The rod of a pulling hydraulic cylinder, 1,000 a year. Distances are from the cylinder's rear pin.
- The front pin moves between 595 and 802 mm.
- Front: a rod end with an M20 × 1.5 stud, 26 mm long; its shoulder is 62 mm behind the front pin.
- Rear: a 40 mm piston takes the rod in a 14 mm deep socket and is held by an M16 screw from behind. Washer and head stand 19 mm out.
- Nothing on the piston may come nearer than 55 mm, and its front must stay behind the oil ports at 375 mm.
- Seals, wiper and a bronze guide are for Ø28. They are pushed over the rod's ends.
- Pull up to 48 kN, never a push.
- Dust gets in if the boot tears.

Length first. At 595 mm the screw head must clear the cylinder's end, which allows at most 433 mm. At 802 mm the piston must stay behind the ports, which needs at least 379 mm. I take 410 mm, leaving 23 mm at one end and 31 mm at the other.

The seals set Ø28. Hardened, chromed shaft steel resists scoring by dust and suits both seals and bronze. The bar only needs its ends turned and tapped.

Each thread is 30 mm deep. The weakest section is round the M20 hole: π/4 × (28² − 20²) = 302 mm², so 48 kN gives 159 MPa. The rod is only pulled, so buckling doesn't arise.

Both ends have a 30° taper, 1.2 mm deep, so the seals slide on without being cut.

The part in OpenSCAD (millimetres):

```openscad
// Piston rod. Z = 0 is its rear end, in the piston's socket; +Z points to the front pin.

$fn = 96;
eps = 0.01;

ROD_D = 28;
SEAL_LEAD = 1.2;  // of the 30 degree lead-ins over which the seals slide
SEAL_RUN = SEAL_LEAD / tan(30);
ROD_LENGTH = 410;

// A tapped hole that opens toward +Z at Z = 0. d is the thread's size.
module tapped(d, depth, pitch) {
    r = d / 2;
    core = (d - pitch) / 2;
    deeper = depth + 2 * pitch;
    rotate_extrude()
        polygon([
            [0, eps], [r, eps], [r, -depth], [core, -depth],
            [core, -deeper], [0, -deeper - 0.6 * core]
        ]);
}

module piston_rod() {
    difference() {
        rotate_extrude()
            polygon([
                [0, 0],
                [ROD_D / 2 - SEAL_LEAD, 0],
                [ROD_D / 2, SEAL_RUN],
                [ROD_D / 2, ROD_LENGTH - SEAL_RUN],
                [ROD_D / 2 - SEAL_LEAD, ROD_LENGTH],
                [0, ROD_LENGTH]
            ]);
        rotate([180, 0, 0])
            tapped(d = 16, depth = 30, pitch = 2);
        translate([0, 0, ROD_LENGTH])
            tapped(d = 20, depth = 30, pitch = 1.5);
    }
}

piston_rod();
```
